- Carries the free-turning side of a tilting camera box, ahead of a quadcopter's body.
- Datum: craft centre, x to the right as seen from the front, y aft, z up from the lower deck, in mm.
- Support: a 6 mm post at (27.5, -117) between the deck and an upper deck at z = 28. An M3 screw comes up through the deck at (26.5, -101) and stands 5 above it.
- Pivot: axis along x at y = -169, z = 14. A 6 mm sleeve on the box runs from x = 29.25 to 33.25, then a 7 mm washer and a screw head.
- The box's side is at x = 29.25 and sweeps past.
- The propeller's disc begins at x = 39.
- Load: half of a 50 g box at 8 g (full thrust without payload), about 2 N, plus knocks.
- Dust and sun; 15,000 a year.

There are less than 10 mm between the box and the propeller, so the cheek is a thin upright wall. It is 2.75 mm thick and 28 mm high, and starts 0.5 mm outside the box. The height makes it stiff vertically over the 52 mm from post to pivot. The flight load is tiny; knocks set the section.

A sleeve slides over the post, and a boss beside it takes an M3 insert. Together they stop the cheek turning.

Round the pivot it thickens to 4.25 mm, cored from inside to a 2.2 mm wall so it doesn't sink. The bearing is a 6.1 mm bore, 3.1 mm long. An 8 mm recess outside takes the washer and leaves 0.4 mm behind it, so the screw tightens on the sleeve and the box stays free.

It is moulded in PA6-GF30, with sides leaning 0.6° from half height. A moulded bore wouldn't be round enough, so it is cored small, then drilled and reamed in a jig.

CAD program (build123d, mm):

```python
"""Right cheek."""

import math
from build123d import *

STANDOFF_L = 28
INSERT_D, INSERT_L = 4, 4  # heat-set: its 4.6 knurl melts in; drawn at the size of its hole
SPACER_D = 6
DRAFT, SEAT_DRAFT = 1, 0.6  # the smaller on sleeves and what is moulded with them
MOULD_PLAY, LEAD_IN, INSIDE_R, FLOOR_R = 0.2, 0.6, 0.8, 0.7  # a side; on what enters first; between walls; round a pocket's floor
STANDOFF_D = 6
FRONT_POST = (27.5, -117)
SLEEVE_D = 10
SLEEVE_BORE = STANDOFF_D + MOULD_PLAY  # at its narrowest; here the play is on the diameter, 0.1 a side
PIVOT_Y = -169
BOX_HALF = 29.25
LID_T = 4
LIP_T = 1.2
BOSS_D = 9
PIVOT_L, PIVOT_BORE, PIVOT_RECESS = 4, SPACER_D + 0.1, 8  # the idle pivot: a sleeve in a reamed bore
CHEEK_X, CHEEK_T, CHEEK_HUB_T, CHEEK_BACK = BOX_HALF + 0.5, 2.75, 4.25, -96
CHEEK_HUB, HUB_WALL = (34, 26), 2.2  # length and height; the hub is cored to this wall from its inner face
CHEEK_FOOT = (26.5, -101)
SERVO_UP = 6.8
SPLINE_H = 3
SERVO_TOP = SERVO_UP + LID_T
HORN_HUB_D, HORN_L, HORN_W, HORN_T = 7.2, 18, 4.4, 1.5
HORN_TOP = SERVO_TOP + SPLINE_H + 1.2
UP = (Align.CENTER, Align.CENTER, Align.MIN)


def drafted(profile, depth, angle=DRAFT):
    """The profile drawn out along its normal, with sides that lean in by angle."""
    plane = Plane(profile.faces()[0])
    with BuildPart() as prism:
        extrude(profile, amount=depth)
        draft(prism.faces() - prism.faces().filter_by(plane), plane, math.copysign(angle, depth))
    return prism.part


def round_floor(tool, floor):
    """The tool for a pocket, with the edges of its face in the plane floor rounded."""
    with BuildPart() as pocket:
        add(tool)
        fillet([edge for edge in pocket.edges() if all(floor.contains(edge @ t, 0.01) for t in (0, 0.5, 1))], FLOOR_R)
    return pocket.part


def lean(depth, angle=DRAFT):
    return depth * math.tan(math.radians(angle))


def hub_outline(inset=0.0):
    with BuildSketch() as outline:
        with Locations((PIVOT_Y + (CHEEK_HUB[0] - CHEEK_HUB[1]) / 2, STANDOFF_L / 2)):
            SlotOverall(*(size - 2 * inset for size in CHEEK_HUB))
    return outline.sketch


def hub_pocket(side):
    """Cores the hub out round the pivot and, in the left cheek, beside the servo's horn."""
    outline = hub_outline(HUB_WALL)
    with BuildSketch() as pocket:
        add(outline)
        with Locations((PIVOT_Y, STANDOFF_L / 2)):
            Circle(PIVOT_RECESS / 2 + LIP_T, mode=Mode.SUBTRACT)
            if side < 0:
                Rectangle(CHEEK_HUB[0], HORN_W + 2 * LIP_T, align=(Align.MIN, Align.CENTER), mode=Mode.SUBTRACT)
                fillet(pocket.vertices().filter_by_position(Axis.X, PIVOT_Y + 1, 0).filter_by_position(Axis.Y, STANDOFF_L / 2 - HORN_W, STANDOFF_L / 2 + HORN_W), INSIDE_R)
    return pocket.sketch


side = 1

half, out = STANDOFF_L / 2, side * (CHEEK_X + CHEEK_HUB_T)
post, foot = (side * FRONT_POST[0], FRONT_POST[1]), (side * CHEEK_FOOT[0], CHEEK_FOOT[1])
with BuildSketch(Plane.XY.offset(half)) as plan:
    with Locations((side * (CHEEK_X + CHEEK_T / 2), CHEEK_BACK)):
        Rectangle(CHEEK_T, CHEEK_BACK - PIVOT_Y + STANDOFF_L, align=(Align.CENTER, Align.MAX))
    with Locations(post):
        Circle(SLEEVE_D / 2 - MOULD_PLAY)
    fillet(plan.vertices().sort_by_distance(post)[:2], 2 * INSIDE_R)
halves = [drafted(plan.sketch, depth, SEAT_DRAFT) for depth in (half, -half)]
hub, floor = Plane.YZ.offset(out) * hub_outline(), Plane.YZ.offset(out - side * HUB_WALL)
pocket = round_floor(extrude(floor * hub_pocket(side), amount=CHEEK_HUB_T - HUB_WALL, dir=(-side, 0, 0)), floor)
with BuildPart() as part:
    add(halves)
    with BuildSketch(Plane.YZ):  # the round nose
        with Locations((PIVOT_Y, half)):
            Rectangle(STANDOFF_L, STANDOFF_L, align=(Align.MAX, Align.CENTER))
            Circle(half, mode=Mode.SUBTRACT)
    extrude(amount=out, mode=Mode.SUBTRACT)
    extrude(hub, amount=-side * HUB_WALL)
    add(pocket, mode=Mode.SUBTRACT)
    with Locations(foot):
        Cone(BOSS_D / 2, BOSS_D / 2 + lean(half, SEAT_DRAFT), half, align=UP)
        Cylinder(INSERT_D / 2, INSERT_L, align=UP, mode=Mode.SUBTRACT)
    with Locations((*foot, INSERT_L)):  # the boss is cored on above its insert
        Cone(INSERT_D / 2, INSERT_D / 2 - lean(half - INSERT_L, SEAT_DRAFT), half - INSERT_L, align=UP, mode=Mode.SUBTRACT)
    with Locations((*post, half), Location((*post, half), (180, 0, 0))):
        Cone(SLEEVE_BORE / 2, SLEEVE_BORE / 2 + lean(half, SEAT_DRAFT), half, align=UP, mode=Mode.SUBTRACT)
    with Locations(post):
        Cone(SLEEVE_BORE / 2 + LEAD_IN, SLEEVE_BORE / 2, LEAD_IN, align=UP, mode=Mode.SUBTRACT)
    with Locations(Location((out, PIVOT_Y, half), (0, side * 90, 0))):
        if side > 0:  # runs on the pivot sleeve, with a little silicone grease
            CounterBoreHole(PIVOT_BORE / 2, PIVOT_RECESS / 2, out - BOX_HALF - PIVOT_L + 2 * MOULD_PLAY, CHEEK_HUB_T)
        else:  # takes the servo horn
            Hole(HORN_HUB_D / 2 + MOULD_PLAY, CHEEK_HUB_T)
    if side < 0:
        with BuildSketch(Plane.YZ.offset(SERVO_TOP - BOX_HALF - HORN_TOP + HORN_T)):
            with Locations((PIVOT_Y + (HORN_L - HORN_W / 2) / 2, half)):
                SlotCenterToCenter(HORN_L - HORN_W / 2, HORN_W + 2 * MOULD_PLAY)
        extrude(amount=-CHEEK_HUB_T, mode=Mode.SUBTRACT)

result = part.part
```
